The two blades of a drone's folding propeller swing on pivots. Each pivot is a steel bush, 7 mm across and 6 mm long, standing on the hub. Without support at its free end, the bush and its screw would bend under the blade's pull. This part supports both free ends.

- The pivots are 43 mm apart, with the propeller's axis midway.
- An M4 button-head screw runs through each bush into the hub and clamps this part on the bush with about 3 kN.
- Each blade pulls outward with an estimated 900 N at full speed, shared by both ends of its bush.
- A wave washer 12 mm across, round each bush, presses against this part.
- It spins at up to 4,800 rpm, so it must be light and balanced.
- Outdoors; 80,000 a year.

Half of each blade's pull, 450 N, reaches this part. The two pulls point in opposite directions, so a straight strip between the pivots lets them cancel as plain tension.

The strip is 57 × 13 mm and 2 mm thick. Its narrowest sections are at the 4.2 mm holes: (13 - 4.2) × 2 = 17.6 mm², so 450 N gives 26 MPa, about a tenth of what 6061-T6 yields at. Clamped with 3 kN, the joint holds some 600 N by friction at a coefficient of 0.2. The bush therefore does not slip under the plate.

The 13 mm width covers the 12 mm wave washer, and the rounded ends reach 7 mm past the pivots. A third 4.2 mm hole lies on the axis. A compound die pierces and blanks it in one stroke, which holds the holes true to the outline and so helps the balance. It is anodised against weather.

CAD program (FreeCAD, mm):

```python
"""Blade clamp."""

import FreeCAD as App
import Part
from FreeCAD import Vector

PLATE_T = 2
PIVOT_R = 21.5
PIVOT_BUSH = (4.2, 7, 6)

width, length, corner = 2 * PIVOT_R + 14, 13, 6
holes = [(x, 0, PIVOT_BUSH[0]) for x in (-PIVOT_R, 0, PIVOT_R)]
thickness = PLATE_T

plate = Part.makeBox(width, length, thickness, Vector(-width / 2, -length / 2, 0))
upright = [e for e in plate.Edges if abs(e.CenterOfMass.z - thickness / 2) < 1e-6]
plate = plate.makeFillet(corner, upright)
for x, y, diameter in holes:
    plate = plate.cut(Part.makeCylinder(diameter / 2, thickness, Vector(x, y, 0)))

result = plate
Part.show(result)
```
